A folding crane needs a seat for each of its two legs, 4,800 a year. Dimensions are from the leg's hinge, forward and up. The leg is a 70 mm square tube with 8 mm corners and its axis 10 mm below the hinge; it swings up by 97 degrees. Its lower rear edge is 15.3 mm behind the hinge. A 16 mm hinge pin and a 16 mm lock pin, 210 mm forward on the leg's axis, hold it level. Upright, the lock pin goes through the leg at 29 mm forward and 7 mm up. A fixed rail of the same tube ends about 45 mm behind the hinge, and a 70 mm square crossmember is welded on the inner side, centred 106 mm forward. A 92 mm high caster, with four M8 screws on 76 x 40 mm, hangs below at 175 mm and clears the floor, 157 mm under the hinge, by 5 to 10 mm. The leg's far wheel, 1,430 mm forward, pushes up with as much as 5.9 kN.

The wheel's push is levered up at the lock pin: 5.9 x 1,430 / 210 = 40 kN. I use a channel bent from 8 mm S355MC, a cold-forming grade that takes the 10 mm bends, open at the top so that the leg can swing out. Each flange then takes 20 kN on 16 x 8 mm, or 157 MPa in bearing.

Inside it is 72 mm wide, 1 mm clear of the leg on each side. The leg's lower rear edge dips 2.5 mm as it swings, and the 10 mm inside bends need 2 mm to clear the corners of the rail, which is clamped to the inner flange. So the floor lies 4 mm below the tube. This puts the caster 8 mm off the ground. The channel is 375 mm long, from 130 mm behind the hinge, where it laps the rail, to 245 mm ahead.

The plate is laser-cut and bent, then drilled and tapped M8 for the caster, so no nuts are needed under the leg. These holes end less than 3 mm from the bends, which would pull them oval if they were cut first. The three 16.5 mm pin holes are drilled in line after welding, which would pull them out of true. The storage hole weakens the flange and is the place to test.

The part in CadQuery (millimetres):

```python
"""Leg seat. x runs forward and z up; the hinge is at x = 260, z = 10, and the leg's axis at z = 0."""

import cadquery as cq

FRAME_TUBE = (70, 70, 5, 8)
HALF = FRAME_TUBE[0] / 2
PLATE = 8
BEND_R = 10
PIN_HOLE = 16.5
SMALL_CASTER_HOLES = (76, 40)
SEAT_FROM, SEAT_TO, SEAT_GAP, SEAT_PLAY = 130, 505, 4, 1  # the welding jig clamps the rail to the seat's inner flange
SEAT_HALF, SEAT_UNDER = HALF + SEAT_PLAY + PLATE, HALF + SEAT_GAP + PLATE
HINGE_S, HINGE_UP, LOCK_S = 260, 10, 470
STORE_AHEAD, STORE_UP = 29, 7
MIDDLE_CASTER_S = 435

SEAT_HOLES = [(HINGE_S, HINGE_UP), (HINGE_S + STORE_AHEAD, HINGE_UP + STORE_UP), (LOCK_S, 0)]

channel = (
    cq.Workplane("XY", origin=(SEAT_FROM, 0, -SEAT_UNDER))
    .box(SEAT_TO - SEAT_FROM, 2 * SEAT_HALF, SEAT_UNDER + HALF, centered=(False, True, False))
    .edges("|X and <Z")
    .fillet(BEND_R + PLATE)
)
inside = (
    cq.Workplane("XY", origin=(SEAT_FROM, 0, PLATE - SEAT_UNDER))
    .box(SEAT_TO - SEAT_FROM, 2 * (SEAT_HALF - PLATE), SEAT_UNDER + HALF - PLATE, centered=(False, True, False))
    .edges("|X and <Z")
    .fillet(BEND_R)
)
pin_holes = (
    cq.Workplane("XZ")
    .pushPoints(SEAT_HOLES)
    .circle(PIN_HOLE / 2)
    .extrude(SEAT_HALF, both=True)
)
caster_holes = (  # tapped M8
    cq.Workplane("XY", origin=(MIDDLE_CASTER_S, 0, 0))
    .rarray(*SMALL_CASTER_HOLES, 2, 2)
    .circle(4)
    .extrude(-SEAT_UNDER)
)

result = channel.cut(inside).cut(pin_holes).cut(caster_holes)
```
